This panel closes the left half of a dispensing robot's base and keeps glue drips away from the guides in the middle. Datum: x = 0 at the machine's middle, y = 0 at its rear face, z = 0 on the base's upper flanges.

- Rests on flanges with M4 nuts at (-152, 21), (-232, 21), (-110, 619) and (-190, 619). The base is 640 long and reaches x = -300.
- A column fills x = -265 to -300 from y = 28 to 128. Nothing is to be covered outside x = -265 behind it.
- A moving riser passes along nearly the full length. It leaves a channel from x = -80.5 to -85, 12 high. From x = -85 to -108.5 its underside is at z = 3.
- A fixed cover overhangs to x = -94, its edge at z = 13.5.
- A tray needs M3 threads at (-285, 519) and (-285, 585); an earth stud needs a 4 mm hole at (-170, 48).
- It must slide out forward with the riser in place.
- 300 a year.

The panel has to stop liquid at its inner edge, yet let a riser pass and still draw out forward. A constant section along y does both. I fold the inner edge up into a lip 10.5 mm high overall, from x = -82 to -83.5. It stands in the riser's channel with 1.5 mm free on each side and above. The lip rises 9 mm over the deck, under the overhanging cover, so a drip that runs inward meets a wall.

DC01 sheet of 1.5 mm, laser cut and bent once, needs no tooling. Its top lies at z = 1.5, which leaves 1.5 mm under the riser's outer leg. The lip also stiffens the free edge.

The rear outer corner is cut away to x = -264.4 and y = 128.6, 0.6 mm clear of the column. Four 4.5 mm holes take the M4 screws. The tray's two M3 threads are tapped straight into the sheet, as it carries only small parts. Powder coat protects the steel.

The part in build123d (millimetres):

```python
"""Left deck."""

from itertools import product as combinations
from build123d import *

UP, DOWN = Vector(0, 0, 1), Vector(0, 0, -1)
RIGHT = Vector(1, 0, 0)
FRONT = Vector(0, 1, 0)


def both(size, about=0):
    return about - size, about + size


def grid(xs, ys, zs):
    """Every point with one of these x, y and z."""
    return [Vector(p) for p in combinations(*(v if isinstance(v, (tuple, list, range)) else [v] for v in (xs, ys, zs)))]


CLEAR = {3: 3.4, 4: 4.5, 5: 5.5, 6: 6.6, 8: 9.0}
CASE_T = 1.5
WIDTH = 600
DEPTH = 640
SPAN = 530  # between the columns
DECK_LIP_X, DECK_LIP_H = 82, 10.5
DECK_SCREWS = grid(both(152) + both(232), 21, 0) + grid(both(110) + both(190), DEPTH - 21, 0)
TRAY_X, TRAY_Y, TRAY_SCREWS = -285, 552, both(33)
DECK_STUD = Vector(170, 48)
BRIDGE_Y = 28
BRIDGE_D = 100
SECTION = {"x": Plane.YZ, "y": Plane.XZ, "z": Plane.XY}


def ends(size):
    """A size is a (from, to) pair, or a width about zero."""
    return tuple(sorted(size)) if isinstance(size, tuple) else both(size / 2)


def facing(points, way):
    return [Location(Plane(origin=p, z_dir=way)) for p in points]


def prism(corners, axis, span, mode=Mode.ADD):
    """An outline (u, v) or (u, v, corner radius), extruded along an axis."""
    low, high = ends(span)
    with BuildSketch(mode=Mode.PRIVATE) as outline:
        Polygon(*[c[:2] for c in corners], align=None)
        for u, v, radius in (c for c in corners if len(c) == 3 and c[2]):
            fillet(outline.vertices().sort_by_distance((u, v, 0))[0], radius)
    way = {"x": RIGHT, "y": FRONT, "z": UP}[axis]
    extrude(Pos(way * low) * (SECTION[axis] * outline.sketch), amount=high - low, dir=way, mode=mode)


def block(x, y, z, r=0, axis="z", mode=Mode.ADD):
    """A box, with its edges along one axis rounded."""
    sizes = {"x": x, "y": y, "z": z}
    span = sizes.pop(axis)
    (u0, u1), (v0, v1) = map(ends, sizes.values())
    prism([(u0, v0, r), (u1, v0, r), (u1, v1, r), (u0, v1, r)], axis, span, mode)


def pocket(x, y, z, r=0, axis="z"):
    block(x, y, z, r, axis, Mode.SUBTRACT)


def boss(points, way, d, length, mode=Mode.ADD):
    with Locations(*facing(points, way)):
        Cylinder(d / 2, length, align=(Align.CENTER, Align.CENTER, Align.MIN), mode=mode)


def drill(points, way, d, depth):
    """Holes into the face that looks that way."""
    boss(points, -way, d, depth, Mode.SUBTRACT)


def folded(line, axis, span, t, r=None):
    """Sheet on the left of a right-angled line, bent at each corner."""
    r, points = r or t, [Vector(p) for p in line]
    ways = [(b - a).normalized() for a, b in zip(points, points[1:])]
    left = [UP.cross(w) * t for w in ways]
    near, far = [(points[0], 0)], [(points[0] + left[0], 0)]
    for k, corner in enumerate(points[1:-1]):
        turns_left = ways[k].cross(ways[k + 1]).Z > 0
        near.append((corner, r + t if turns_left else r))
        far.append((corner + left[k] + left[k + 1], r if turns_left else r + t))
    outline = near + [(points[-1], 0), (points[-1] + left[-1], 0)] + far[::-1]
    prism([(p.X, p.Y, radius) for p, radius in outline], axis, span)


def shifted(points, *by):
    return [p + Vector(*by) for p in points]


side = -1
holes = shifted(grid(0, TRAY_SCREWS, 0), TRAY_X, TRAY_Y)
d = 3

with BuildPart() as part:
    folded([(DECK_LIP_X, DECK_LIP_H), (DECK_LIP_X, 0), (WIDTH / 2, 0)], "y", (0, DEPTH), CASE_T)
    pocket((SPAN / 2 - 0.6, WIDTH / 2), (0, BRIDGE_Y + BRIDGE_D + 0.6), (0, CASE_T))
    drill([DECK_STUD], DOWN, 4, CASE_T)  # for its earth stud
    drill([p for p in DECK_SCREWS if p.X > 0], DOWN, CLEAR[4], CASE_T)
    if side < 0:
        mirror(about=Plane.YZ, mode=Mode.REPLACE)
    drill(holes, DOWN, d, CASE_T)

result = part.part
```
